On the driven end of a small ball screw, this nut draws the inner rings of two bearings together through a collar. If it loosens, the axis gains play.

Measured along the shaft from the collar's rear face:

- Shaft thread M4 × 0.5, from 1 mm inside the collar to 4.3 mm outside.
- The collar is 6 mm across, ground square to the shaft.
- A coupling begins at 4.5 mm.
- A fixed ring with a 9 mm bore is slid over the nut afterwards.
- Axial load 270 N in either direction, at up to 600 rpm.
- It is tightened with an open spanner, and must then stay put and still be removable without harm to the thread.
- Quantity: 450 a year.

Length and diameter are both tight. At 4 mm long the nut leaves 0.5 mm to the coupling, and at 8 mm across it leaves 0.5 mm all round inside the fixed ring.

Eight turns of the fine thread are engaged. The tightened nut must pull harder than the 270 N load, or the rings part. At 1000 N, taking half the cylinder as metal, 1000 / (π × 4 × 4 / 2) = 40 MPa in shear, so strength is no concern. Tempered 42CrMo4 is chosen for flats and threads that survive repeated tightening.

Two flats, 7 mm apart, take the spanner and leave 1.5 mm of wall over the thread. A cross hole, tapped M2 in the round side, takes a soft-tipped set screw that locks the nut without bruising the shaft.

The bearing face and the thread are turned in one chucking, so the face pulls square on the collar.

The part in CadQuery (millimetres):

```python
"""Locknut; z = 0 is the face toward the coupling, and the top face, at z = 4, bears on the collar."""

import cadquery as cq

EDGE = 0.3
MOUTH = 0.15  # chamfer of a tapped hole
JOURNAL_D = 4
LOCKNUT_D, LOCKNUT_FLATS, LOCKNUT_L = 8, 7, 4

flats = cq.Workplane("XY").box(
    LOCKNUT_D, LOCKNUT_FLATS, LOCKNUT_L, centered=(True, True, False)
)
radial_hole = (
    cq.Workplane("YZ", origin=(0, 0, LOCKNUT_L / 2))
    .circle(2 / 2)
    .extrude(LOCKNUT_D / 2)
)

nut = (
    cq.Workplane("XY")
    .circle(LOCKNUT_D / 2)
    .extrude(LOCKNUT_L)
    .faces(">Z")
    .edges()
    .chamfer(EDGE)
    .intersect(flats)
    .faces(">Z")
    .workplane(origin=(0, 0, 0))
    .hole(JOURNAL_D)
    .faces(">Z")
    .edges("%CIRCLE")
    .edges(cq.selectors.RadiusNthSelector(0))
    .chamfer(MOUTH)
    .cut(radial_hole)
)

result = nut
```
